Each underarm support of a patient lift is bolted on at two points, 70 mm apart. This part makes one such point: four per machine, 4,000 a year.

On one side is a 4 mm gusset with a 14.3 mm hole, to which the part is welded. Foam is later moulded over the gusset, and its surface lies 32 mm from the gusset's face. On the other side is a 6 mm end plate with a 15 mm hole. It must not press on the foam. Behind it come a 4 mm washer and an M10 x 25 screw.

With half the user's weight far out on the support, each point carries about 2.3 kN across its axis. The screw should only clamp, not carry this in shear. The joint is undone now and then for repair.

A plain round part in thousands a year is lathe work, from 22 mm bright mild steel bar, zinc plated after welding.

The body is 33 mm long, so it stands 1 mm proud of the foam and the end plate seats on steel. At the gusset end a 14 mm spigot, 3.5 mm long, drops into the hole and centres the part for welding.

At the other end a pilot of 14.8 mm enters the end plate's 15 mm hole and takes the cross load. Round the M10 thread it has 93 mm² of steel, so 2,300 N gives 25 MPa. It is 5 mm long in a 6 mm plate. That missing millimetre makes the washer press on the plate and not on the pilot.

The hole is 28 mm deep. The screw passes 4 mm of washer and the 1 mm gap, which leaves 20 mm in the thread, twice its diameter.

The part in FreeCAD (millimetres):

```python
"""Core boss."""

import FreeCAD as App
import Part
from FreeCAD import Vector

web = 4
core_boss_d = 22
core_spigot = 14
core_boss_l = 33
pilot_hole = 15
pilot_play = 0.2
pilot_l = 5


def turned(profile):
    """A round piece from its half section (radius, z)."""
    points = [Vector(r, 0, z) for r, z in profile]
    face = Part.Face(Part.makePolygon(points + points[:1]))
    return face.revolve(Vector(0, 0, 0), Vector(0, 0, 1), 360)


core_tap_depth = 28


def core_boss_profile():
    """The pilot enters the end plate, and takes the user's weight in shear."""
    r, s, pilot, tip = core_boss_d / 2, core_spigot / 2, (pilot_hole - pilot_play) / 2, core_boss_l + pilot_l
    return [(0, 0.5 - web), (s - 0.5, 0.5 - web), (s, 1 - web), (s, 0), (r, 0), (r, core_boss_l), (pilot, core_boss_l), (pilot, tip - 0.5),
            (pilot - 0.5, tip), (0, tip)]


boss = turned(core_boss_profile())
hole = Part.makeCylinder(10 / 2, core_tap_depth, Vector(0, 0, core_boss_l + pilot_l - core_tap_depth))

result = boss.cut(hole)
Part.show(result)
```
